A tilting carrier in a welding fixture comes down on a fixed wedge each cycle, about 200,000 times a year. Your part sits on the carrier, meets the wedge, and sets the carrier's height and sideways position.

Datum: the level of the tilting shaft, on the wedge's centreline. The wedge's flat top is at +5 mm. Its flanks lean 30° from vertical, 20 mm apart at the top and 34 mm apart 12 mm lower down.

Your part lies against the back of a block. Four M8 screws come through the block on a pattern 30 mm wide and 32 mm high, centred at +57 mm, and end 15 mm beyond its face. Two 6 mm dowels stand 30 mm apart on that pattern's middle line. The closed carrier is pressed down with about 2.5 kN. Spatter may settle on the wedge. Make 12 a year.

Only the two flanks may touch, or the carrier won't centre. The vee therefore follows the wedge's 30° and runs 4 mm above its flat top, which leaves room for dirt. It is 14 mm deep, with 2.5 mm radii at its root.

The plate is 15 mm thick, so the M8 screws find thread over all 15 mm that pass the block. Each flank bears over about 11.5 × 15 mm. With 2.5 kN on each flank, the pressure is 2,500 / 173 = 14 MPa.

That is low, but it comes 200,000 times a year. Wear steel of 450 HB is hard as sold and needs no heat treatment that could warp it. The outline, 56 × 90 mm, is laser cut. The vee and all the holes are then milled in one set-up, which ties the flanks to the dowels.

CAD program (FreeCAD, mm):

```python
"""Landing vee."""

import math
import FreeCAD as App
import Part
from FreeCAD import Vector


def four_screws(thread, wide, high, dowel):
    return thread, [(i * wide / 2, j * high / 2) for i in (-1, 1) for j in (-1, 1)], dowel, [(-wide / 2, 0), (wide / 2, 0)]


FRONT = four_screws(8, 30, 32, 6)                       # the block's four screws and two dowels
SHIM = 5
BLOCK_HIGH = 25
CROSS_MIDDLE = 57
NOTCH_RADIUS = 2.5                                      # at the root of the vee
LANDING_SEAT = -25
WEDGE_WIDE, WEDGE_FLANK, WEDGE_ANGLE = 34, 12, 30
VEE_THICK, VEE_WIDE, VEE_DEEP, VEE_CLEAR = 15, 56, 14, 4


def outline(corners):
    """A face through corners (x, y) or (x, y, radius)."""
    points = [Vector(c[0], c[1], 0) for c in corners]
    bends = []                                          # start, middle and end of each corner
    for i, corner in enumerate(corners):
        point = points[i]
        if len(corner) == 2:
            bends.append((point, None, point))
            continue
        radius = corner[2]
        back = (points[i - 1] - point).normalize()
        ahead = (points[(i + 1) % len(points)] - point).normalize()
        angle = back.getAngle(ahead) / 2
        start = point + back * (radius / math.tan(angle))
        middle = point + (back + ahead).normalize() * (radius / math.sin(angle) - radius)
        end = point + ahead * (radius / math.tan(angle))
        bends.append((start, middle, end))
    edges = []
    for (start, middle, end), following in zip(bends, bends[1:] + bends[:1]):
        if middle is not None:
            edges.append(Part.Arc(start, middle, end).toShape())
        edges.append(Part.LineSegment(end, following[0]).toShape())
    return Part.Face(Part.Wire(edges))


def plate(corners, thick):
    """A plate that lies evenly about z = 0."""
    return outline(corners).translated(Vector(0, 0, -thick / 2)).extrude(Vector(0, 0, thick))


def through(points, d):
    return [Part.makeCylinder(d / 2, VEE_THICK + 2, Vector(x, y, -VEE_THICK / 2 - 1)) for x, y in points]


def shifted(points, at):
    return [(at[0] + x, at[1] + y) for x, y in points]


def tapped_holes(pattern, at):
    thread, screws, dowel, dowels = pattern
    return through(shifted(screws, at), thread) + through(shifted(dowels, at), dowel)


def wedge_half(below_top):
    """Half the width between the flanks of a landing."""
    return WEDGE_WIDE / 2 - (WEDGE_FLANK - below_top) * math.tan(math.radians(WEDGE_ANGLE))


WEDGE_TOP = LANDING_SEAT + SHIM + BLOCK_HIGH

mouth = VEE_DEEP - VEE_CLEAR
half = [(wedge_half(-VEE_CLEAR), WEDGE_TOP + VEE_CLEAR, NOTCH_RADIUS), (wedge_half(mouth), WEDGE_TOP - mouth), (VEE_WIDE / 2, WEDGE_TOP - mouth, 3),
        (VEE_WIDE / 2, CROSS_MIDDLE + VEE_WIDE / 2, 5)]
part = plate(half + [(-x, *rest) for x, *rest in half[::-1]], VEE_THICK)
part = part.cut(tapped_holes(FRONT, (0, CROSS_MIDDLE)))

result = part
Part.show(result)
```
